Enamelled wire of 2.24 mm, at up to 400 V, is to be wound on a bobbin assembled from flat insulating plates, with an earthed steel core inside it. Between the two the coil needs a first layer that covers the seams at the bobbin's corners and keeps its sharp edges off the wire; the bobbin measures 42 × 104.4 mm outside, and its end flanges are 107 mm apart. The layer has to take the winding tension, accept varnish and last at 140 °C, and 3,000 are used each year.

A bobbin made of plates has two faults as a seat for wire: open seams towards the core, and square corners. Aramid paper wound onto it covers both, though the corners must be rounded first. It stands 140 °C, soaks up varnish and needs no tool.

The wall is 1.5 mm on the flats, which makes the outside 45 × 107.4 mm. The outer corners are drawn with a radius of 3 mm, so that the 2.24 mm wire bends round a radius larger than its own diameter and not over an edge. Winding cannot make them over a square bobbin: a square bore would leave only 3 − 1.5 × √2 = 0.88 mm at the corner, while wound paper keeps its 1.5 mm there. Over a square corner it would come out at a radius of about 1.5 mm, half of what is drawn and less than the wire's diameter. The corners of the liner's bore are therefore rounded to 1.5 mm, and the designer of the bobbin's top and bottom plates is asked to round their long outer edges, four in all, to the same 1.5 mm before winding. Those plates are 2 mm thick and span the bobbin's full width, so the rounding stays within them and clear of the seams. The outer radius is then 1.5 + 1.5 = 3 mm, and the wall is 1.5 mm all round. At 400 V that is 400 / 1.5 = 267 V/mm, a light duty for aramid paper.

It fills the full 107 mm between the flanges. A shorter liner would leave bare seams at the ends.

CAD program (CadQuery, mm):

```python
"""Liner."""

import cadquery as cq

LIMB = 36
CORE_H = 100
WINDOW_L = 118
BOARD = 2
PLAY = 0.2
FORMER_W, FORMER_H = LIMB + 3 * BOARD, CORE_H + 2 * (PLAY + BOARD)
FORMER_L = WINDOW_L - 1
EAR_L = 3
CHEEK_Y = FORMER_L / 2 - EAR_L
COIL_L = 2 * (CHEEK_Y - BOARD)
OVER_FORMER = (FORMER_W, FORMER_H, 1.5)  # the bobbin's long outer edges are rounded before winding
OVER_LINER = (FORMER_W + 3, FORMER_H + 3, 3)
inside = OVER_FORMER
outside = OVER_LINER
length = COIL_L

tube = (
    cq.Workplane("XY")
    .box(outside[0], outside[1], length)
    .edges("|Z")
    .fillet(outside[2])
    .cut(cq.Workplane("XY").box(inside[0], inside[1], length).edges("|Z").fillet(inside[2]))
)

#
result = tube
```
